Four moulded breaker poles, each 18 mm wide, stand side by side and have to be held together for good. Four of these fasteners run right through the stack.

Take the middle of the stack as datum. The side faces lie 36 mm either way. Each hole ends in a round recess, 5.2 mm in diameter, with its seat 34.5 mm from the middle. The hole is 3.0 mm at its narrowest. Nothing may stand out of the recesses, because breakers are mounted against each other.

The seats are plastic, 2.35 mm thick at the thinnest, and mustn't crack when the fastener is closed. In service it only holds the poles together, against gas pressure during a short circuit. The housings insulate it from live parts. Indoor use, -5 to +40 °C. We need 2,000,000 a year.

Closing force decides the form, because the plastic seats mustn't crack. A tube's end rolls over at much less force than a solid shank needs for a head, so this is a 2.8 mm tube with a 0.3 mm wall. It passes the 3.0 mm hole with 0.1 mm all round.

Both ends are rolled out to 4.7 mm. That fits the 5.2 mm recess and overlaps the hole by 0.85 mm all round. The rims are 0.3 mm thick, so they lie 1.2 mm below the side faces.

Brass C260 is chosen for its ductility: the tube's outside grows from 2.8 to 4.7 mm at the rim, or 68 %. Whether the edge splits is to be tested on the rolling tool.

The blanks are sawn from drawn tube. At two million a year that leaves only a cut and the rolling, with no head to form beforehand.

The part in CadQuery (millimetres):

```python
"""Rivet. A tube through all four poles, rolled over at both ends."""

import cadquery as cq

POLES, PITCH = 4, 18
RIVET_D = 2.8
RIVET_WALL = 0.3
RIVET_HEAD = 4.7
RIVET_SINK = 1.5

grip, r = POLES * PITCH / 2 - RIVET_SINK, (RIVET_D - RIVET_WALL) / 2
bore_r, outer_r = r - RIVET_WALL / 2, r + RIVET_WALL / 2
bore_bend, outer_bend = 0.45 + RIVET_WALL / 2, 0.45 - RIVET_WALL / 2
end = grip + RIVET_WALL

rivet = (
    cq.Workplane("XZ")
    .moveTo(RIVET_HEAD / 2, -end)
    .lineTo(bore_r + bore_bend, -end)
    .tangentArcPoint((-bore_bend, bore_bend))
    .lineTo(bore_r, end - bore_bend)
    .tangentArcPoint((bore_bend, bore_bend))
    .lineTo(RIVET_HEAD / 2, end)
    .lineTo(RIVET_HEAD / 2, grip)
    .lineTo(outer_r + outer_bend, grip)
    .tangentArcPoint((-outer_bend, -outer_bend))
    .lineTo(outer_r, -grip + outer_bend)
    .tangentArcPoint((outer_bend, -outer_bend))
    .lineTo(RIVET_HEAD / 2, -grip)
    .close()
    .revolve(360, (0, 0, 0), (0, 1, 0))
)

result = rivet
```
